- Insulates one side of a heated chamber, so that the cabinet's side panel stays at 60 °C or less with 220 °C inside and 25 °C in the room. The panel sheds about 10 W/m² for each kelvin.
- Heights and widths count from the chamber's axis, depths from the cabinet's front face.
- It stands on a floor board whose top lies 159.5 mm below the axis, and carries a roof board whose underside lies 152.5 mm above it.
- Heater studs end 152 mm out from the axis. The heaters' sheaths reach an estimated 260 °C. The side panel's inner face is 211.5 mm out.
- In depth there is room from 18 mm, behind the front panel's flange, to 393 mm, where tubes rise.
- A rear board, 304 mm wide, stands between the two side boards from 337 to 387 mm.
- All leads and pipes leave through the rear board.
- Two per oven, 800 a year.

The panel's temperature sets the thickness. With fibre board of 0.08 W/m K, 50 mm passes 195 / (0.05 / 0.08 + 0.1) = 269 W/m², which puts the panel at 25 + 27 = 52 °C. Even if the whole inner face were as hot as the heaters' sheaths, 260 °C, it would pass 324 W/m² and the panel would reach 57 °C. A 25 mm board would pass 473 W/m² with 220 °C inside and give 72 °C, over the limit.

The inner face lies 152.5 mm from the axis, just clear of the heater studs. The outer face is then 9 mm from the side panel.

The board is 312 mm high, which fills the space between floor and roof boards. It is 368 mm long, from 19 to 387 mm, so it also covers the edge of the rear board and ends flush with it.

Since nothing passes through the sides, the slab is a plain block that fits left or right. Ceramic fibre board carries the light roof board and stands the chamber's heat. Saw cuts alone make it.

The model, in build123d:

```python
"""Side slab, drawn lying on its inner face: x along the oven's depth, y up, z outward.

The origin is the middle of that face, 203 behind the cabinet's front face and 3.5 below the chamber's axis.
"""

from build123d import *

FOOT_H, DECK_Z = 5, 427
MID_Z = (FOOT_H + DECK_Z) / 2  # axis of chamber and door
SHEET = 1.5  # thickness of the cabinet's sheet
FLANGE = 18
FLOOR_Z = FOOT_H + SHEET
WALL = 5
BACK_Y = 330
REAR_Y = BACK_Y + WALL
LEG_T = 2
SLAB = 50
JACKET = 152.5
SLAB_Y = FLANGE + 1
SLAB_END = REAR_Y + LEG_T + SLAB
UP = (Align.CENTER, Align.CENTER, Align.MIN)


def block(w, h, z0, z1, at=((0, 0),), mode=Mode.ADD):
    with Locations(*[(x, y, z0) for x, y in at]):
        Box(w, h, z1 - z0, align=UP, mode=mode)


with BuildPart() as slab:
    block(SLAB_END - SLAB_Y, MID_Z + JACKET - FLOOR_Z - SLAB, 0, SLAB)

result = slab.part
```
